A robot stands on a welded pedestal: a square steel column, 250 mm wide with 8 mm walls and 291 mm high, on a floor plate 480 mm square and 20 mm thick. We need a brace for the middle of each column side, four per pedestal and 1,200 a year. It joins the column's wall to the top of the plate.

Take the corner between wall and plate as datum. The column is already welded to the plate there, all round. On one side an air filter hangs off the wall: its bowls hang down to 174 mm above the plate, 45 mm out, and from 230 mm up its body and bracket fill the space to the wall. The same piece must fit all four sides.

In a crash the robot tips the column with up to 3 kN m. The pedestal stands in an oily workshop.

If one brace took the whole tipping moment over the column's width, it would carry 3,000 / 0.25 = 12 kN. A 10 mm plate with 87 mm of foot sees about 14 MPa from that, so S235 is ample and the thickness suits the welds.

It is a flat profile, cut by laser with no tooling. It reaches 97 mm out, which leaves 18 mm of floor plate for the weld, and 210 mm up. The long edge slopes, so at 174 mm height the brace is only 38 mm wide and passes behind the filter.

The inner corner is cut off by 10 × 10 mm to clear the column's weld. The outer toe is 30 mm high and the top 23 mm wide: blunt ends that a weld can run round, where sharp tips would burn away.

CAD program (CadQuery, mm):

```python
"""Gusset, drawn lying flat: from the corner between wall and plate, x runs out along the plate and y up the wall."""

import cadquery as cq

GUSSET_T, GUSSET_W, GUSSET_H, GUSSET_TOE, GUSSET_TIP = 10, 97, 210, 30, 23

gusset = (
    cq.Workplane("XY")
    .polyline([
        (GUSSET_T, 0),
        (GUSSET_W, 0),
        (GUSSET_W, GUSSET_TOE),
        (GUSSET_TIP, GUSSET_H),
        (0, GUSSET_H),
        (0, GUSSET_T),
    ])
    .close()
    .extrude(GUSSET_T)
)

result = gusset
```
